This piece joins the left upright of a serving robot to its base plate. Datum: the plate's top; x outward from the centreline, y rearward from the wheel axle.

The plate offers M8 posts at (187,±112) and (138,76), M6 threads at (160.3,−73) and (160.3,−47), and 6.1 mm pin holes at (187,±90).

The upright is a 70 mm wide aluminium bar that leans back 9°. Its flat inner face lies at x 213.5, and its centreline passes y 5, z 61. Measured along the bar from there, M6 bolts sit 21 and 39 mm below, ±22 mm across; 6 mm locating pins sit 30 mm below, ±28 mm across. The bar weighs 1.5 kg, centred at x 221, and must stand unaided until bolted.

A grab at the robot's top puts 50 N m into this joint, fore-and-aft or sideways. Stay below z 57. 4,000 a year.

An angle in 5 mm S235 fits: a flat on the plate and a flange against the upright. Sideways, the flange's weakest line crosses a locating pin and a bolt hole, which leave about 82 mm of net width. Even with all 50 N m there it sees 50,000 / (82 × 25 / 6) = 146 MPa, against 235.

The flat has toes that reach inward to the third post and the M6 threads. With the two outer posts alone, only 16.5 mm inside the bend's contact line, each bolt would be pulled with 1,500 N. With the toes, the worst sees about 400 N.

Upright and foot together balance near x = 210, outside that contact line at 203.5, and would topple outward. Two flat ears beside the flange reach to 216, so the assembly stands.

The blank is laser-cut and bent. The pin holes are then reamed in a jig, because they set the 9° lean. Zinc plating follows, with the fits masked.

CAD program (FreeCAD, mm):

```python
"""Left foot."""

import FreeCAD as App
import Part
from FreeCAD import Vector
from math import radians, sin, tan

SIDES = (1, -1)  # the robot's left is +x; the screen faces -y
X, Y, Z = Vector(1, 0, 0), Vector(0, 1, 0), Vector(0, 0, 1)
CLEARANCE = {3: 3.4, 4: 4.5, 5: 5.5, 6: 6.6, 8: 9}  # ISO 273 medium
COVER_WALL = 2.5
LEAD_IN = 0.4
DECK_Z = 250
HALF_WIDTH = 235
LEAN, UPRIGHT_Y = 9, 5
UPRIGHT = App.Placement(Vector(0, UPRIGHT_Y, DECK_Z), App.Rotation(X, -LEAN))
INNER_X = 211
PLATE_Z = 186
PLATE_T = 3
PLATE_TOP = PLATE_Z + PLATE_T
POST_X, POST_Y, ROCKER_X, TOE_POST_Y = 187, 112, 138, 76
POSTS = [(s * x, y) for s in SIDES for x, y in ((POST_X, POST_Y), (POST_X, -POST_Y), (ROCKER_X, TOE_POST_Y))]
ROCKER = (30, 40)
PIVOT_Y = -60
BUSH_FLANGE = (20, 1)
SIDE_PLAY = 0.3
CHEEK = (12, 40)
CHEEK_SCREW_Y = 13
DOWEL = (6, 12)
CHEEK_OFFSET = ROCKER[0] / 2 + SIDE_PLAY + BUSH_FLANGE[1] + CHEEK[0] / 2
OUTER_CHEEKS = [(s * (ROCKER_X + CHEEK_OFFSET), PIVOT_Y) for s in SIDES]
CORE_X = INNER_X + COVER_WALL
FOOT_T, FOOT_HALF, FOOT_X, FOOT_TOP, FOOT_SHOULDER, TOE_MARGIN = 5, 127, 172, 243, 217, 10
FOOT_EAR = (216, 10)  # two flat ears reach out beside the flange, so that an upright stands by itself until it is bolted
FOOT_PINS = [(s * POST_X, t * 90) for s in SIDES for t in SIDES]
FOOT_SCREWS = [(s * 22, h) for s in SIDES for h in (-39, -21)]
FOOT_DOWELS = [(s * 28, -30) for s in SIDES]  # a dowel and a diamond pin set the upright's lean


def outline(corners, origin, x_dir, y_dir):
    """A closed outline through corners (x, y) or (x, y, radius), on the plane of x_dir and y_dir."""
    points = [origin + x_dir * c[0] + y_dir * c[1] for c in corners]
    ends = []
    for k, corner in enumerate(corners):
        here, radius = points[k], corner[2] if len(corner) > 2 else 0
        if not radius:
            ends.append((here, None, here))
            continue
        back, on = (points[k - 1] - here).normalize(), (points[(k + 1) % len(points)] - here).normalize()
        half = back.getAngle(on) / 2
        reach = radius / tan(half)
        crown = here + (back + on).normalize() * (radius / sin(half) - radius)
        ends.append((here + back * reach, crown, here + on * reach))
    edges = []
    for (start, crown, end), following in zip(ends, ends[1:] + ends[:1]):
        if crown is not None:
            edges.append(Part.Arc(start, crown, end).toShape())
        if (following[0] - end).Length > 1e-6:
            edges.append(Part.LineSegment(end, following[0]).toShape())
    return Part.Face(Part.Wire(edges))


def both_sides(half):
    """Corners of the +x half, followed by their mirror images."""
    return [*half, *((-c[0], *c[1:]) for c in reversed(half))]


def holes(places, diameter, depth, way=Z):
    """Holes from each place along way."""
    return [Part.makeCylinder(diameter / 2, depth, place, way) for place in places]


def seats(places, diameter, depth, way=Z):
    """Reamed H7 holes from each place along way, with a lead-in at the mouth."""
    mouths = [Part.makeCone(diameter / 2 + LEAD_IN, diameter / 2, LEAD_IN, place, way) for place in places]
    return holes(places, diameter, depth, way) + mouths


def cheek_screws(cheeks):
    return [(x, y + t * CHEEK_SCREW_Y) for x, y in cheeks for t in SIDES]


def on_plate(spots):
    """Places of the left foot's spots on the plate's top."""
    return [Vector(x, y, PLATE_TOP) for x, y in spots if x > 0]


def on_foot(spots):
    """Places on the face of the left foot that carries the upright."""
    return [UPRIGHT.multVec(Vector(CORE_X, y, h)) for y, h in spots]


def make_left_foot():
    """Two pins place it on the plate. It is bolted to three posts and to the two M6 threads. Here z counts from the floor, and the plate's top lies at 189."""
    heel_x, toe_x, (ear_x, ear_w) = OUTER_CHEEKS[0][0] - TOE_MARGIN, ROCKER_X - TOE_MARGIN, FOOT_EAR
    half, root_x, cheek_y = FOOT_HALF - ear_w - FOOT_T, CORE_X - 3 * FOOT_T, PIVOT_Y - CHEEK_SCREW_Y - TOE_MARGIN
    ear = [(root_x, half), (root_x, half + FOOT_T), (ear_x, half + FOOT_T, 3), (ear_x, FOOT_HALF, 3), (FOOT_X, FOOT_HALF, 8)]
    toes = [(FOOT_X, TOE_POST_Y + 28, 15), (toe_x, TOE_POST_Y + TOE_MARGIN, 8), (toe_x, TOE_POST_Y - TOE_MARGIN, 8), (heel_x, TOE_POST_Y - 32, 15), (heel_x, cheek_y, 8), (FOOT_X, cheek_y - 18, 15)]

    # bent sheet, inside radius one thickness
    bend = [
        (root_x, PLATE_TOP),
        (CORE_X, PLATE_TOP, 2 * FOOT_T),
        (CORE_X, FOOT_TOP),
        (CORE_X - FOOT_T, FOOT_TOP),
        (CORE_X - FOOT_T, PLATE_TOP + FOOT_T, FOOT_T),
        (root_x, PLATE_TOP + FOOT_T),
    ]
    flange = outline(bend, Vector(0, -half, 0), X, Z).extrude(Y * (2 * half))
    flank = both_sides([(half, PLATE_Z), (half, FOOT_SHOULDER, 8), (52, FOOT_SHOULDER, 10), (38, FOOT_TOP, 8)])
    flange = flange.common(outline(flank, Vector(0, 0, 0), Y, Z).extrude(X * HALF_WIDTH))

    sole = ear + toes + [(c[0], -c[1], *c[2:]) for c in reversed(ear)]
    foot = flange.fuse(outline(sole, Vector(0, 0, PLATE_TOP), X, Y).extrude(Z * FOOT_T)).removeSplitter()

    tools = holes(on_plate(POSTS), CLEARANCE[8], FOOT_T)
    tools += holes(on_plate(cheek_screws(OUTER_CHEEKS)), CLEARANCE[6], FOOT_T)
    tools += seats(on_plate(FOOT_PINS), DOWEL[0], FOOT_T)
    tools += holes(on_foot(FOOT_SCREWS), CLEARANCE[6], FOOT_T, -X)
    tools += seats(on_foot(FOOT_DOWELS), DOWEL[0], FOOT_T, -X)
    return foot.cut(tools).removeSplitter()


result = make_left_foot()
Part.show(result)
```
